- Closes the front of a filing pedestal above the top drawer and holds its lock. Needed: 20,000 a year.
- Datum: middle of the case's top front edge. The case is 381 wide.
- A worktop lies flat on the case, so nothing may stand above the datum.
- The case's top flanges lie level with the datum, 333 apart.
- Between them a shelf lies 3.76 down, from 2 to 21 back, with M4 nuts at 138 left and right, 15 back. Behind the shelf the steel rises to 0.76 down by 25 back and runs on level. Button heads are 7.6 across and 2.2 high.
- The drawer front below stands 22 ahead of the case; its top is 34 down.
- Lock: a 19 mm barrel with flats 16 apart, top and bottom, centred 163 right and 15.5 down; bezel 24 across.
- Load: 0.6 N m from the key. Dry office, in full view.

The worktop leaves no height for screw heads, and that settles the top. A tongue 329 wide runs 26 back between the case's flanges. Two dimples sink 3 mm onto the shelf, so the 2.2 mm heads lie 0.8 below the surface.

The face stands 22 ahead, in line with the drawer front, and is 31 high, which leaves a 3 mm gap. Top, bottom and ends are folded back, which hides the long raw edges and makes the face stiff around the lock. Cut edges still show at the four front corners, where reliefs 3.3 wide and 2.3 high stay open, and along the slots 2.5 wide that run from them back to the case, between the ends and the top and bottom returns; all must be deburred before coating. The lower return stops 0.5 short of the case.

The lock hole follows the barrel with 0.4 of play, so it still fits after coating, and its flats take the key's torque. I use 0.76 mild steel, pierced, dimpled and folded in a progressive die. The ends are turned on a brake, then the piece is powder coated.

The part in CadQuery (millimetres):

```python
"""Fascia."""

import cadquery as cq

T = 0.76  # 22 gauge: panels, fascia, drawer bodies
R, GAP = 1, 0.5  # inside radius of bends; room between flanges
CORNER = R + T + GAP  # a flange stops so far short of a corner
M4_CLEAR = 4.5
W = 381
H = 684
LIFT = 2  # case above the floor with the glides screwed right in
TOP = LIFT + H
PROUD = 22  # fascia and fronts ahead of the case
FASCIA_H, FASCIA_R, TONGUE_L, TONGUE_Y = 31, 2, 329, 26
DIMPLE_D, DIMPLE_H, DIMPLE_X, DIMPLE_Y = 9, 3, 138, 15
LOCK_X, LOCK_Z = 163, TOP - FASCIA_H / 2
LOCK_D = 19
LOCK_FLATS = 16
PLAY = 0.4


def both(x, *rest):
    """A place and its mirror image across the middle."""
    return [(-x, *rest), (x, *rest)]


def block(width, height, front, back, axis, r):
    """A block at mid-height of the fascia, its front edges along the axis rounded."""
    return (
        cq.Workplane("XY", origin=(0, front, -FASCIA_H / 2))
        .box(width, back - front, height, centered=(True, False, True))
        .edges(f"|{axis} and <Y")
        .fillet(r)
    )


def folded(width, height, back, axis, t, r=R):
    """Sheet bent into a channel that is open at the back, with its bends along the axis."""
    inner_width = width - 2 * t if axis == "Z" else width
    inner_height = height - 2 * t if axis == "X" else height
    return block(width, height, -PROUD, back, axis, r + t).cut(
        block(inner_width, inner_height, t - PROUD, back, axis, r)
    )


def lock_section(play=0):
    return cq.Sketch().circle((LOCK_D + play) / 2).rect(2 * LOCK_D, LOCK_FLATS + play, mode="i")


x = (W - T) / 2
corner = FASCIA_R + T + GAP

fascia = folded(W - 2 * corner, FASCIA_H, -GAP, "X", T).union(
    folded(W, FASCIA_H - 2 * CORNER, 0, "Z", T, FASCIA_R)
)

# the ends run the full height; 2.5 mm stays open between them and the top and bottom returns
ends = (
    cq.Workplane("XY")
    .pushPoints(both(x, (corner - PROUD) / 2))
    .rect(T, PROUD - corner)
    .extrude(-FASCIA_H)
)
fascia = fascia.union(ends)

# tongue between the top flanges
tongue = cq.Workplane("XY", origin=(0, -GAP, -T)).box(
    TONGUE_L, TONGUE_Y + GAP, T, centered=(True, False, False)
)
fascia = fascia.union(tongue)

# flat-bottomed dimples sunk into the tongue, each with a screw hole
places = both(DIMPLE_X, DIMPLE_Y)
cone = cq.Solid.makeCone(
    DIMPLE_D / 2, DIMPLE_D / 2 + DIMPLE_H, DIMPLE_H, cq.Vector(0, 0, -DIMPLE_H), cq.Vector(0, 0, 1)
)
dimples = cq.Workplane("XY").pushPoints(places).eachpoint(lambda loc: cone.moved(loc))
holes = cq.Workplane("XY").pushPoints(places).circle(M4_CLEAR / 2).extrude(-(DIMPLE_H + T))
fascia = fascia.union(dimples.translate((0, 0, -T))).cut(dimples).cut(holes)

lock_hole = (
    cq.Workplane("XZ", origin=(LOCK_X, -PROUD, LOCK_Z - TOP))
    .placeSketch(lock_section(PLAY))
    .extrude(-T)
)
result = fascia.cut(lock_hole)
```
